Please design the housing that turns a robot's elbow drive through a right angle, in oil. Heights h run outward from the forearm's face along the elbow axis; x = 0 is that axis.

Forearm: M8 threads on a 114 mm circle at 30, 90 and 126 degrees either side of x; 10 mm pins at 60. The elbow's shaft, which lies level, runs in a 25 x 52 x 15 bearing from h = 0, with a 30 x 40 x 7 seal behind it. A lid at h = 120 carries the other bearing: M6 on radius 81 at 30 and 90 degrees either side, and at (-63, ±81); 6 mm pins at 60.

Motor: 16 kg, flange at x = -85, axis at h = 60, pilot 95 mm, four M8 on 130 mm. Two mitre gears, 76 mm across, mesh where the axes cross; the motor's gear goes in with the motor. Tooth force 0.8 kN. Ten a year.

Gear mesh depends on two bores meeting square at one point, so this is one block of 6061, milled from three sides, with the two ports drilled from two more. At ten a year a pattern would save little, since nearly every face is machined anyway.

The outline is a U, 92 mm round the axis and flat at x = -85 for the motor. The oil room has a radius of 70 mm, is 86 deep and opens to the lid. That leaves 22 mm of side wall, enough for the lid's M6 threads and for a drain and a filler port. The floor is 34 mm thick and holds bearing, seal and a shoulder behind them. The M8 screws go in from inside the room. Their holes lead out of the oil, so they go in with sealant, as do the lid and the motor's flange.

The motor's gear needs an 82 mm opening. Carried to its full depth of 64 mm, that would leave only 1 mm of wall beside the seal's seat, so it stops 57 mm in and narrows to 66 mm, following the gear's cone.

The part in CadQuery (millimetres):

```python
"""Elbow gear case.

Z runs along the elbow axis, against the brief's h: z = -80 - h, so the forearm's face is at z = -80 and the lid's at z = -200. Y points up when the forearm is level.
"""

import math
import cadquery as cq

PITCH = {3: 0.5, 4: 0.7, 5: 0.8, 6: 1, 8: 1.25, 10: 1.5, 12: 1.75, 14: 2, 20: 2.5}
CLEAR = {3: 3.4, 4: 4.5, 5: 5.5, 6: 6.6, 8: 9, 10: 11, 12: 13.5, 14: 15.5}
THREAD = {3: 8, 5: 10, 6: 16, 8: 18, 10: 22, 12: 24}  # depth of blind threads
LEAD_IN = 0.5
PILOT_DEPTH = 5
DOWEL_DEPTH = 14
BEARING_PRESS = 0.01
DOWEL_PRESS = 0.03
PORT_D = 8
PORT_PITCH = 1
PORT_THREAD = 11
B6205 = (25, 52, 15)
CASE_SEAL = (30, 40, 7)
ELBOW_SERVO = dict(pilot=(95, 3), circle=130)
FORE_PAD = -80
CASE_R = 92
CASE_BACK = -85
CASE_H = 120
CASE_ROOM = 70
CASE_DEPTH = 86
CASE_CIRCLE = 114
LID_R = 81
CASE_WAY = 34
MITRE_WAY = [(82, 57), (66, 64)]  # diameter, depth: the way for the motor's gear narrows with its cone, clear of the seal's seat
CASE_PORT = (-20, -150)
LID_DOWEL = 6
CASE_AXIS = FORE_PAD - CASE_H / 2


def sin(a):
    return math.sin(math.radians(a))


def cos(a):
    return math.cos(math.radians(a))


def circle_of(n, d, first=0):
    return [(d / 2 * cos(first + 360 * k / n), d / 2 * sin(first + 360 * k / n)) for k in range(n)]


def clusters(r, offsets):
    return [(r * cos(b), r * sin(b)) for b in offsets]


LID_HOLES = [*clusters(LID_R, (-90, -30, 30, 90)), (CASE_BACK + 22, LID_R), (CASE_BACK + 22, -LID_R)]
LID_DOWELS = clusters(LID_R, (-60, 60))
CASE_HOLES, CASE_DOWELS = clusters(CASE_CIRCLE / 2, (-126, -90, -30, 30, 90, 126)), clusters(CASE_CIRCLE / 2, (-60, 60))


def drilled(face, places, d, depth):
    """Holes to cut; the face's normal points into the metal."""
    return face.pushPoints(places).circle(d / 2).extrude(depth)


def bored(face, d, depth):
    return drilled(face, [(0, 0)], d, depth)


def seat(face, d, depth):
    """A bore with a lead-in at its mouth."""
    lead_in = cq.Solid.makeCone(d / 2 + LEAD_IN, d / 2, LEAD_IN, face.plane.origin, face.plane.zDir)
    return bored(face, d, depth).union(cq.Workplane(obj=lead_in))


def tight(bearing):
    """The bore that a bearing is pressed into."""
    return bearing[1] - BEARING_PRESS


def tapped(face, places, d):
    """A blind thread, with the tap drill running on for two and a half pitches."""
    depth, pitch = THREAD[d], PITCH[d]
    tap_drill = drilled(face, places, round(d - pitch + 0.01, 1), depth + 2.5 * pitch)
    return drilled(face, places, d, depth).union(tap_drill)


def ported(face, depth):
    """A port for a nipple or plug, whose tap drill runs on to the oil."""
    return bored(face, PORT_D, PORT_THREAD).union(bored(face, PORT_D - PORT_PITCH, depth))


def reamed(face, places, d):
    """A blind dowel hole; the drill goes a little deeper than the reamer."""
    drill = drilled(face, places, round(d - 0.3, 1), DOWEL_DEPTH + 1)
    return drilled(face, places, d, DOWEL_DEPTH).union(drill)


def u_shape(r, back, corner, z, height):
    return (
        cq.Workplane("XY", origin=(0, 0, z))
        .moveTo(0, -r)
        .threePointArc((r, 0), (0, r))
        .lineTo(back, r)
        .lineTo(back, -r)
        .close()
        .extrude(height)
        .edges("|Z and <X")
        .fillet(corner)
    )


CASE_LID = FORE_PAD - CASE_H
CASE_FLOOR = CASE_LID + CASE_DEPTH
CASE_SEAL_SEAT = FORE_PAD - B6205[2] - 2 - CASE_SEAL[2]

# the faces that are machined, each looking into the metal
fore_face = cq.Workplane(cq.Plane((0, 0, FORE_PAD), (1, 0, 0), (0, 0, -1)))
seal_face = cq.Workplane(cq.Plane((0, 0, FORE_PAD - B6205[2]), (1, 0, 0), (0, 0, -1)))
floor_face = cq.Workplane("XY", origin=(0, 0, CASE_FLOOR))
lid_face = cq.Workplane("XY", origin=(0, 0, CASE_LID))
motor_face = cq.Workplane("YZ", origin=(CASE_BACK, 0, CASE_AXIS))
drain_face = cq.Workplane("ZX", origin=(CASE_PORT[0], -CASE_R, CASE_PORT[1]))
filler_face = cq.Workplane("XZ", origin=(CASE_PORT[0], CASE_R, CASE_PORT[1]))

case = (
    u_shape(CASE_R, CASE_BACK, 6, CASE_LID, CASE_H)
    .cut(u_shape(CASE_ROOM, CASE_BACK + 24, 16, CASE_LID, CASE_DEPTH))
    .cut(seat(fore_face, tight(B6205), B6205[2]))
    .cut(seat(seal_face, CASE_SEAL[1], FORE_PAD - B6205[2] - CASE_SEAL_SEAT))
    .cut(bored(fore_face, CASE_WAY, FORE_PAD - CASE_FLOOR))
    .cut(drilled(floor_face, CASE_HOLES, CLEAR[8], CASE_H - CASE_DEPTH))
    .cut(reamed(fore_face, CASE_DOWELS, 10))
    .cut(tapped(lid_face, LID_HOLES, 6))
    .cut(reamed(lid_face, LID_DOWELS, LID_DOWEL - DOWEL_PRESS))
    .cut(ported(drain_face, CASE_R - CASE_ROOM))
    .cut(ported(filler_face, CASE_R - CASE_ROOM))
    .cut(seat(motor_face, ELBOW_SERVO["pilot"][0], PILOT_DEPTH))
)
for d, depth in MITRE_WAY:
    case = case.cut(bored(motor_face, d, depth))
case = case.cut(tapped(motor_face, circle_of(4, ELBOW_SERVO["circle"], 45), 8))

result = case
```
